- Rear rod of an air cylinder: clamps the piston and carries the stopper that limits extension.
- Datum: the piston's rear face. A stud stands out of it, 10.96 mm plain for 3 mm, then M10 x 1.5 to 18 mm.
- A 16 mm bush and a rod seal slide over the first 54 mm. The rod enters them far end first.
- The stopper has M14 x 1.5 thread from 76 to 91.5 mm at the longest stroke, and a lock nut follows to 99.5. In front of its thread is a recess 17 mm across and 11 mm deep.
- The stopper can be screwed 10 mm toward the piston and must then meet a positive end on this rod.
- A spanner must be able to hold the rod.
- 603 N of tension while the stopper rests on its stop, at 10 bar. It lands with up to 0.15 J, at no more than 500 mm/s.
- 3,000 a year.

The rod slides in a seal and takes 603 N of tension, so it is C45 bright bar, ground to 15.9 mm and hard chromed.

The socket starts with an 11 mm pilot 4 mm deep, which centres the rod on the 3 mm of plain stud. M10 thread follows to 20.5 mm, deeper than the stud's 18 mm. The rod's end face therefore closes on the piston before anything bottoms.

The full body ends in a shoulder at 66 mm. The stopper's thread starts at 76 mm, so after 10 mm of adjustment its recess floor meets this shoulder. M14 x 1.5 runs on to 99.5 mm and ends flush with the lock nut at the longest stroke.

A 12 mm neck clears the thread's end: 603/113 = 5 MPa at rest. The landing loads it harder. If the steel between socket and stopper took the whole 0.15 J, at about 730,000 N/mm, the force would be √(2 × 150 × 730,000) = 14,800 N, or 131 MPa in the neck. With the thrust that makes 136 MPa, and C45 bright bar yields at about 400 MPa.

A 30° cone from 14.3 mm leads the rod into the seal. Flats 14 mm across lie from 61.5 mm to the shoulder, beyond the sealed length. They hold the rod while it is screwed onto the stud. The stopper, once screwed 10 mm in, covers them; the front rod, whose stud is glued into this one, is then held instead.

The seal must pass the flats too, and a square end at 61.5 mm would stand 0.95 mm high and could cut its lip. A 30° slope therefore leads from there up to the full round at 59.9 mm, still beyond the sealed 54 mm. The edges of flats and slopes are polished round before the rod is chromed.

CAD program (CadQuery, mm):

```python
"""Adjusting rod. z = 0 bears on the piston; the far end carries the stopper."""

from math import radians, tan
import cadquery as cq

STROKE = 45
EDGE = 0.3  # lead-in on bores and spigots
THREAD_LEAD = 0.7  # chamfer at a thread's start, in pitches
TUBE_L = 40.5 + STROKE
ROD_COLLAR_DEPTH = 14.5
FLANGE_L = 6
ROD_D = 16
ROD_GROUND_D = ROD_D - 0.1  # the chrome and the pressed bush's closing take half of this play
ROD_THREAD, ROD_PITCH = 14, 1.5  # M14 x 1.5
ROD_LEAD_ANGLE = 30
TAIL_SHOULDER_D = 14.3  # where the cone that leads the rod into its seal starts
ROD_FLATS, ROD_FLATS_L = 14, 4.5
TAIL_OUT = 1  # from the face that the stopper strikes to this rod's shoulder, at full extension
STUD_D = 11
STUD_THREAD = 10
TAIL_NECK_D = 12
NECK_W = 2
SOCKET_PILOT, SOCKET_THREAD_DEPTH, SOCKET_DRILL, SOCKET_DEPTH = 4, 20.5, 8.5, 25
END_GAP = 0.5  # left in front of the piston's assembly when the stopper lands
PISTON_L = 7.3
HOLDER_L = 4.2
STOPPER_L = 26.5
NUT_L = 8
HOLDER_X = ROD_COLLAR_DEPTH + END_GAP
PISTON_X = HOLDER_X + HOLDER_L
TAIL_X = PISTON_X + PISTON_L
STOPPER_X = TUBE_L + FLANGE_L
LOCK_NUT_X = STOPPER_X + STOPPER_L
TAIL_BODY_L = STOPPER_X + TAIL_OUT - TAIL_X
TAIL_L = LOCK_NUT_X + NUT_L - TAIL_X


def cone(d1, d2, z, angle):
    """The two (diameter, z) ends of a cone that starts at z and slopes by an angle to the axis."""
    return [(d1, z), (d2, z + abs(d2 - d1) / 2 / tan(radians(angle)))]


def half_section(outline):
    """Sketch between the Z axis and an outline of (diameter, z) points."""
    points = [(0, outline[0][1]), *[(d / 2, z) for d, z in outline], (0, outline[-1][1])]
    return cq.Workplane("XZ").polyline(points).close()


TAIL_LEAD = cone(TAIL_SHOULDER_D, ROD_GROUND_D, TAIL_BODY_L, -ROD_LEAD_ANGLE)[::-1]
FLATS_SLOPE_L = (ROD_D - ROD_FLATS) / 2 / tan(radians(ROD_LEAD_ANGLE))  # runs out just above the ground round

rod = (
    half_section([
        (ROD_GROUND_D, 0),
        *TAIL_LEAD,
        (TAIL_NECK_D, TAIL_BODY_L),
        (TAIL_NECK_D, TAIL_BODY_L + NECK_W),
        (ROD_THREAD, TAIL_BODY_L + NECK_W),
        (ROD_THREAD, TAIL_L),
    ])
    .revolve(360, (0, 0), (0, 1))
    .faces("<Z").workplane(origin=(0, 0, 0)).hole(STUD_D, SOCKET_PILOT)
    .faces("<Z").workplane(origin=(0, 0, 0)).hole(STUD_THREAD, SOCKET_THREAD_DEPTH)
    .faces("<Z").workplane(origin=(0, 0, 0)).hole(SOCKET_DRILL, SOCKET_DEPTH)
    .faces("<Z").edges().chamfer(EDGE)
    .faces(">Z").edges().chamfer(THREAD_LEAD * ROD_PITCH)
)

# Slopes lift the seal's lip from the flats to the full round; all these edges are polished round before chroming
flat = (
    cq.Workplane("XZ")
    .polyline([
        (ROD_FLATS / 2, TAIL_BODY_L),
        (ROD_FLATS / 2, TAIL_BODY_L - ROD_FLATS_L),
        (ROD_D / 2, TAIL_BODY_L - ROD_FLATS_L - FLATS_SLOPE_L),
        (ROD_D / 2, TAIL_BODY_L),
    ])
    .close()
    .extrude(ROD_D / 2, both=True)
)

result = rod.cut(flat).cut(flat.rotate((0, 0, 0), (0, 0, 1), 180))
```
